- Carries the switch magnet on a small air piston, and backs the soft pad that stops the forward stroke.
- Datum: the face that the pad rests on; positive toward the piston.
- Piston rod: a seat of 4.227 mm, h6, from -0.3 to 1.9, ending at the piston's shoulder, 7.1 mm across.
- Magnet: nickel-plated neodymium ring 9 × 7 × 1, brittle, lying between 0.8 and 1.8. It must not be squeezed.
- Pad: polyurethane, 9 × 5.4 × 1.3, stretchable; it must stay on without adhesive.
- The set moves in a 10 mm bore, and air must pass around it.
- Stop load through the pad: 430 N.
- -10 to +60 °C; 10,000 needed yearly.

The magnet needs a non-magnetic carrier, and the part is round throughout, so I turn it from 6061-T6. The bore is reamed to 4.2 H7 and presses onto the rod's seat, with a 0.3 mm lead-in.

The magnet's hub is 1.1 mm long for a 1 mm magnet. The hub meets the piston's shoulder and carries the stop load, while the magnet stays free. The hub is 6.7 mm across, leaving 0.15 mm all round for an elastic adhesive. It swells when pressed on and when warm, and a rigid bond would crack the ring.

The flange is 9 mm across and 0.8 mm thick. About 300 N of the 430 N lands outside the hub, on average 0.6 mm from its edge: 300 × 0.6 / (21 × 0.8² / 6) = 80 MPa in bending. Air passes through the 0.5 mm around it.

On the other side a hub 0.6 mm high widens from 5.4 to 5.8 mm and holds the stretched pad.

The model, in CadQuery:

```python
"""Magnet retainer. Pad face on z = 0, with the pad's hub below it; the magnet's hub above it bears on the piston."""

import cadquery as cq

GLUE_GAP = 0.3  # an elastic bond line, which lets the hub grow inside the brittle magnet
EDGE = 0.2
SEAT_LEAD = 0.3
PAD_D = 9
PAD_BORE = 5.4
PAD_HUB_H, PAD_BARB_D = 0.6, 5.8  # each pad is stretched over a barbed hub
MAGNET_BORE = 7
RETAINER_FLANGE = 0.8
RETAINER_HUB = 1.1
RETAINER_BORE = 4.2
HUB_CHAMFER = 0.15


def half_section(*points):
    """Half the section of a round piece or bore, from (diameter, z) corners."""
    return cq.Workplane("XZ").polyline([(d / 2, z) for d, z in points]).close()


def pad_hub(face, way):
    """Corners of the barbed hub for an end pad, from its root on the face z to its top."""
    return [(PAD_BORE, face), (PAD_BARB_D, face + way * (PAD_HUB_H - EDGE)), (PAD_BARB_D - 2 * EDGE, face + way * PAD_HUB_H)]


hub, top = MAGNET_BORE - GLUE_GAP, RETAINER_FLANGE + RETAINER_HUB
retainer = half_section(
    (RETAINER_BORE, -PAD_HUB_H), *reversed(pad_hub(0, -1)), (PAD_D, 0), (PAD_D, RETAINER_FLANGE), (hub, RETAINER_FLANGE),
    (hub, top - HUB_CHAMFER), (hub - 2 * HUB_CHAMFER, top), (RETAINER_BORE + 2 * SEAT_LEAD, top), (RETAINER_BORE, top - SEAT_LEAD),
).revolve(360, (0, 0, 0), (0, 1, 0))

result = retainer
```
